A rigid pod is strapped on top of a shoe and must not slide or scratch it. Design the layer between them.

Datum: the flat half of the pod's underside, z=0 (x towards the inner side of the right foot, y towards the ankle, mm). For x<0 the underside falls at 48°, over a 28 radius. The layer may be let in by 0.5. Seen from above, the room is bounded by (−28,−16), (5,−34.5), (32,−34.5), (36,−30), (36,24), (0,22) and (−28,33), with generously rounded corners.

Two things must stay reachable: a charging collar, 31 x 10.8 with round ends, long side along y, centred at (21.3,−9.4) and reaching 0.6 below the underside; and a screw recess, 3.7 across, at (2.4,−26). The charging lead's face must still reach the collar. Sweat, rain and cleaner get at it. Yearly quantity: 2,000.

Grip and a soft face call for rubber, and sweat and cleaner point to EPDM. A sheet 1 mm thick bends over the 28 mm arch by hand, so it can be laser-cut flat from self-adhesive stock. A moulded, curved pad would need a tool and gain nothing.

Half its thickness lies in the recess, which guards its edge from peeling. The other half stands 0.5 mm out to meet the shoe. The collar then ends 0.1 mm beyond the rubber, so the charging lead reaches it. This holds only for stock of at most 1.1 mm, adhesive included. Common 1 mm sheet can run 0.2 mm over, so the order must state that limit.

The holes round collar and screw have at least 0.25 mm of room a side at the sticky face. The screw's hole lies on the arch and leans with the sheet, so at the shoe's side its edge stands nearly 0.2 mm over the recess. The screw's head, 3.2 mm across, still passes with 0.1 mm to spare, and the case can be opened without lifting the pad. The outline fills most of the room, for grip, and its corners have radii of at least 3 mm, since sharp ones lift first. There is also a slot, 11.4 x 1.8 mm, near the bend.

CAD program (CadQuery, mm):

```python
"""Pad."""

import math
import cadquery as cq

FAR = 80
WING_SLOPE, ARCH_R, FOOT_DROP, FOOT_R = 48, 28, 32, 6
RECESS_D = 3.8
CASE_SCREWS = (((-33.6, 30.6, -26), 78), ((-35.4, -6, -28), 206), ((38.5, 20, 1.8), 95), ((41.6, -18, 1.8), 322), ((2.4, -26, 1.4), 250))
PAD_T = 1
PAD_SINK = 0.5
PAD_GAP = 0.25
PAD_CORNERS = ((-27.2, -15.3, 3), (5, -33.4, 26), (29.5, -33.4, 13), (34.4, -30, 3), (34.4, 23, 3), (-0.5, 19.8, 45), (-27, 32, 3))
PAD_SLOT_AT, PAD_SLOT_L, PAD_SLOT_W = (6, -9.5), 11.4, 1.8
PORT_AT, PORT_L, PORT_W = (21.3, -9.4), 27.6, 7.4
COLLAR_WALL = 1.7


def under(rise=0):
    """The room below the pod's underside, or below the surface that lies so far above it."""
    heel = -FOOT_DROP / math.tan(math.radians(WING_SLOPE))
    shift = rise * math.tan(math.radians(WING_SLOPE / 2))
    return (
        cq.Workplane("XZ")
        .polyline([(FAR, rise), (-shift, rise), (heel - shift, rise - FOOT_DROP), (-FAR, rise - FOOT_DROP), (-FAR, -FAR), (FAR, -FAR)])
        .close()
        .extrude(FAR, both=True)
        .edges(cq.selectors.NearestToPointSelector((-shift, 0, rise)))
        .fillet(ARCH_R + rise)
        .edges(cq.selectors.NearestToPointSelector((heel - shift, 0, rise - FOOT_DROP)))
        .fillet(FOOT_R - rise)
    )


def pad_outline():
    outline = (
        cq.Workplane("XY")
        .polyline([(x, y) for x, y, _ in PAD_CORNERS])
        .close()
        .extrude(FAR / 2, both=True)
    )
    for x, y, radius in PAD_CORNERS:
        outline = outline.edges(cq.selectors.NearestToPointSelector((x, y, 0))).fillet(radius)
    return outline


def pad_face():
    """The pad's sticky side, as it lies in the base's recess."""
    openings = (
        cq.Workplane("XY")
        .moveTo(*PORT_AT)
        .slot2D(PORT_L + 2 * (COLLAR_WALL + PAD_GAP), PORT_W + 2 * (COLLAR_WALL + PAD_GAP), 90)
        .moveTo(*CASE_SCREWS[-1][0][:2])
        .circle(RECESS_D / 2 + PAD_GAP)
        .moveTo(*PAD_SLOT_AT)
        .slot2D(PAD_SLOT_L, PAD_SLOT_W, 90)
        .extrude(FAR / 2, both=True)
    )
    blank = pad_outline().cut(openings).intersect(under(PAD_SINK))
    return blank.faces().filter(lambda f: f.normalAt().z > 0.5)


pad = pad_face().map(lambda f: f.thicken(-PAD_T)).combine()

result = pad
```
